In a motor's holding brake this body carries the coil that pulls a steel armature, 109 mm across with a 52 mm bore, over a 0.1 mm gap against six springs of 126 N each. Taking its rear face as zero, it bolts to the housing with four M4 × 30 screws at radius 50.5 and 45°, a 3 mm dowel on that radius straight below and a centring collar 48.92 mm across and 3 mm high, while a 42 mm bearing must pass through it. The armature's face lies at 26.1, and 8 mm slots in from the rims of the armature and the fixed plate clear the heads of the mounting screws and let a key through; the springs, 8 mm across and 17 mm long as fitted, stand on radius 49 every 60° from the horizontal, three M4 screws hold the fixed plate at radius 50.5 from 30°, and the coil measures 61 by 86 by 19 mm with a connector 7.4 by 5.75 mm and 7 mm long at the top of the rim, its middle at 8.5. It holds 25.5 N m, and 20,000 are made a year.

The body is the magnet's iron path, so it is mild steel, S235, turned from a slug and zinc-plated.

It is 109 mm across, like the armature, and 26 mm high. The coil's groove runs from 30 to 43.5 mm radius and is 20 mm deep, which leaves 0.5 mm of potting round the coil and 6 mm of steel behind it for the flux. The 43 mm bore clears the bearing, and a 49 mm recess at the rear fits the collar.

Spring pockets of 8.5 mm sit in the middle of the outer pole, with 1.25 mm of steel to the groove and as much to the rim. They are 16.9 mm deep, so each spring has its 17 mm when the armature stands 0.1 mm off.

The mounting screws bear 2 mm below the pole face in open slots, where a key can reach them. A cross hole leads the coil's ends to a 10 mm socket in the rim for the connector.

The part in build123d (millimetres):

```python
"""Magnet body. z runs along the shaft from the motor's mounting face: the body's rear face lies at -134, its pole face at -108; y points up."""

from math import cos, hypot, radians, sin, tan
from build123d import *

PITCH = {2.5: 0.45, 3: 0.5, 4: 0.7, 5: 0.8, 6: 1.0}
DRILL_ANGLE = 140
LEAD_IN = 0.5
DOWEL_IN = 3.5
DOWEL_DEPTH = 4
DOWEL_REAM = 2.98
DOWEL_CORE = 2.8
DOWEL_HOLE = 3.1
SLEEVE_COLLAR = (49, 3)
BRAKE_D, BRAKE_BORE, BRAKE_SEAT, BRAKE_H, AIR_GAP = 109, 43, -134, 26, 0.1
POLE_Z = BRAKE_SEAT + BRAKE_H
COIL_GROOVE = (30, 43.5)
GROOVE_DEPTH = 20
POTTING_T = 0.5
LEAD_EXIT_Z, LEAD_EXIT_D, BRAKE_SOCKET_D, BRAKE_SOCKET_Y = -125.5, 4, 10, 47
BRAKE_CIRCLE_R = 50.5
MOUNT_ANGLE = 45
MOUNT_SEAT = POLE_Z - 2
ACCESS_W = 8
SPRINGS = 6
SPRING_CIRCLE_R = 49
SPRING_D = 8
SPRING_FITTED = 17
SPACER_ANGLE = 30
SPACER_DEPTH = 11


def slope(angle, length):
    return tan(radians(angle)) * abs(length)


def turned(point, angle):
    """A point turned about the axis."""
    x, y = point
    return x * cos(radians(angle)) - y * sin(radians(angle)), x * sin(radians(angle)) + y * cos(radians(angle))


def around(point, count=4, start=0):
    """A point repeated evenly about the axis."""
    return [turned(point, start + k * 360 / count) for k in range(count)]


MOUNTS = around((BRAKE_CIRCLE_R, 0), start=MOUNT_ANGLE)
SPRING_POCKETS, SPACERS = around((SPRING_CIRCLE_R, 0), SPRINGS), around((BRAKE_CIRCLE_R, 0), 3, SPACER_ANGLE)
BRAKE_DOWEL = (0, -BRAKE_CIRCLE_R)


def outline(points, plane=Plane.XY):
    """A sketch of one polygon; a third number at a corner is its radius."""
    flat = [p[:2] for p in points]
    area = sum(a[0] * b[1] - a[1] * b[0] for a, b in zip(flat, flat[1:] + flat[:1]))
    with BuildSketch(plane) as sketch:
        Polygon(*(flat if area > 0 else flat[::-1]), align=None)
        for radius in sorted({p[2] for p in points if len(p) > 2}):
            places = [p for p in points if p[2:] == (radius,)]
            fillet([v for v in sketch.vertices() if any(hypot(v.X - p[0], v.Y - p[1]) < 1e-4 for p in places)], radius)
    return sketch.sketch


def section(points):
    """Half a section through the axis, for a revolve."""
    return outline(points, Plane.XZ)


def band(r0, r1, z0, z1):
    return section([(r0, z0), (r1, z0), (r1, z1), (r0, z1)])


def cone(d, start, end, angle=0):
    """A round cutter along z: d across at start, narrowing by the angle, if any."""
    with BuildPart() as pin:
        revolve(section([(0, start), (d / 2, start), (d / 2 - slope(angle, end - start), end), (0, end)]), Axis.Z)
    return pin.part


def drill_depth(thread, depth, pitch=None, run_out=None):
    """Full-diameter depth of the core hole under a thread."""
    return depth + (run_out or 2 * (pitch or PITCH[thread]))


def tapped(thread, depth, face=0, way=-1, pitch=None, run_out=None):
    """A blind tapped hole with its core hole and drill point."""
    core, deep = (thread - (pitch or PITCH[thread])) / 2, drill_depth(thread, depth, pitch, run_out)
    points = [(0, -1), (thread / 2, -1), (thread / 2, depth), (core, depth), (core, deep), (0, deep + slope(90 - DRILL_ANGLE / 2, core))]
    with BuildPart() as hole:
        revolve(section([(r, face + way * z) for r, z in points]), Axis.Z)
    return hole.part


def dowel_hole(face, way, reamed=True):
    """A blind hole for a dowel: reamed as deep as it is pressed in, or drilled clear of its end."""
    core = (DOWEL_CORE if reamed else DOWEL_HOLE) / 2
    side = [(DOWEL_REAM / 2, -1), (DOWEL_REAM / 2, DOWEL_IN), (core, DOWEL_IN)] if reamed else [(core, -1)]
    points = [(0, -1), *side, (core, DOWEL_DEPTH), (0, DOWEL_DEPTH + slope(90 - DRILL_ANGLE / 2, core))]
    with BuildPart() as hole:
        revolve(section([(r, face + way * z) for r, z in points]), Axis.Z)
    return hole.part


def radial(angle, r, z):
    """A place that faces outward from the axis."""
    return Rot(0, 0, angle) * Pos(r, 0, z) * Rot(0, 90, 0)


SLEEVE_FRONT = BRAKE_SEAT + SLEEVE_COLLAR[1]
GROOVE_FLOOR, SPRING_FLOOR, SPRING_POCKET_D = POLE_Z - GROOVE_DEPTH, POLE_Z + AIR_GAP - SPRING_FITTED, SPRING_D + 0.5
BRAKE_OUTSIDE = [(BRAKE_D / 2 - 1, BRAKE_SEAT), (BRAKE_D / 2, BRAKE_SEAT + 1), (BRAKE_D / 2, POLE_Z - 0.3), (BRAKE_D / 2 - 0.3, POLE_Z)]
BRAKE_INSIDE = [(SLEEVE_COLLAR[0] / 2 + LEAD_IN, BRAKE_SEAT), (SLEEVE_COLLAR[0] / 2, BRAKE_SEAT + LEAD_IN), (SLEEVE_COLLAR[0] / 2, SLEEVE_FRONT + 0.2),
                (BRAKE_BORE / 2, SLEEVE_FRONT + 0.2), (BRAKE_BORE / 2, POLE_Z)]


def lead_exit():
    return radial(90, 0, LEAD_EXIT_Z) * cone(LEAD_EXIT_D, COIL_GROOVE[1] - POTTING_T - 0.2, BRAKE_D)


with BuildPart() as body:
    revolve(section([*BRAKE_OUTSIDE, *BRAKE_INSIDE[::-1]]), Axis.Z)
    revolve(band(*COIL_GROOVE, GROOVE_FLOOR, POLE_Z), Axis.Z, mode=Mode.SUBTRACT)
    with Locations(*SPRING_POCKETS):
        add(cone(SPRING_POCKET_D, POLE_Z, SPRING_FLOOR), mode=Mode.SUBTRACT)
    with BuildSketch(Plane.XY.offset(MOUNT_SEAT)):
        with PolarLocations(BRAKE_CIRCLE_R + 5, 4, MOUNT_ANGLE):
            SlotCenterToCenter(10, ACCESS_W)
    extrude(amount=POLE_Z - MOUNT_SEAT, mode=Mode.SUBTRACT)
    with Locations(*[(*p, POLE_Z) for p in MOUNTS]):
        Hole(4.5 / 2)
    with Locations(*SPACERS):
        add(tapped(4, SPACER_DEPTH, POLE_Z, -1), mode=Mode.SUBTRACT)
    with Locations(BRAKE_DOWEL):
        add(dowel_hole(BRAKE_SEAT, 1), mode=Mode.SUBTRACT)
    add([lead_exit(), radial(90, 0, LEAD_EXIT_Z) * cone(BRAKE_SOCKET_D, BRAKE_SOCKET_Y, BRAKE_D)], mode=Mode.SUBTRACT)

result = body.part
```
